A drone carries its battery and payload on a deck that hangs under the body, and six of these pieces hold the deck up. Each spans the 106 mm between the body's lower plate and the deck's top, both 2 mm thick. Both plates have a pair of 2.7 mm holes for it, 7 mm apart, in line above each other. Together the loads weigh 75 N; allow for all of it on one hanger in a rough landing. On two of the hangers the sliding battery plate comes to rest, 4 to 6 mm above the deck. A battery up to 95 mm wide passes between the side ones, whose centres are 159 mm apart. Mass matters on every piece. Yearly quantity: 1,800.

The load is small, so this piece is mostly about mass. I mill it from flat 6061 bar, 12 mm wide and 6 mm thick, and anodise it. Each end is tapped with two M2.5 holes 7 mm apart. Two screws an end keep the hanger from turning, which a single central one would not.

Two windows, 8.4 x 38.5 mm, take out about half the metal: the plain bar would weigh 12 x 6 x 106 mm x 2.7 g/cm³ = 21 g. What is left beside a window is two strips of 1.8 x 6 mm, or 21.6 mm². The full 75 N puts 3.5 MPa on them.

The windows stop 11 mm from each end, so the 8.5 mm tapped holes end in solid metal. The battery plate also lands on that full-width end and not on a thin strip. A 3.2 mm hole in the middle and a 2.5 mm one near each end go through the flat.

CAD program (CadQuery, mm):

```python
"""Hanger."""

import cadquery as cq

M25, M3, M6 = 2.5, 3, 6
CLEAR = {M25: 2.7, M3: 3.2, M6: 6.2}
TAP_DRILL = {M25: 2.05, M3: 2.5}
THREAD_DEPTH, DRILL_DEPTH = 7.5, 8.5  # blind tapped holes
SHEET = 2
FLOOR_Z = 485
BELLY_Z = FLOOR_Z - SHEET
DECK_Z = 375
DECK_TOP = DECK_Z + SHEET
HANGER_L, HANGER_W, HANGER_T, HANGER_SCREW = BELLY_Z - DECK_TOP, 12, 6, 3.5
HANGER_WINDOW_W, HANGER_WINDOW_FROM, HANGER_WINDOW_TO, HANGER_EYE = 8.4, 3.5, 42, 48

window_z = (HANGER_WINDOW_FROM + HANGER_WINDOW_TO) / 2
windows = (
    cq.Workplane("XY")
    .pushPoints([(0, 0, -window_z), (0, 0, window_z)])
    .box(HANGER_WINDOW_W, HANGER_T, HANGER_WINDOW_TO - HANGER_WINDOW_FROM)
    .edges("|Y")
    .fillet(2.6)
)

front = cq.Workplane("XZ", origin=(0, -HANGER_T / 2, 0))
result = (
    cq.Workplane("XY")
    .box(HANGER_W, HANGER_T, HANGER_L)
    .cut(windows)
    .copyWorkplane(front)
    .hole(CLEAR[M3])
    .copyWorkplane(front)
    .pushPoints([(0, -HANGER_EYE), (0, HANGER_EYE)])
    .hole(M25)
)

for end in ("<Z", ">Z"):
    result = (
        result.faces(end)
        .workplane(origin=(0, 0, 0))
        .pushPoints([(-HANGER_SCREW, 0), (HANGER_SCREW, 0)])
        .cboreHole(TAP_DRILL[M25], M25, THREAD_DEPTH, DRILL_DEPTH)
    )
```
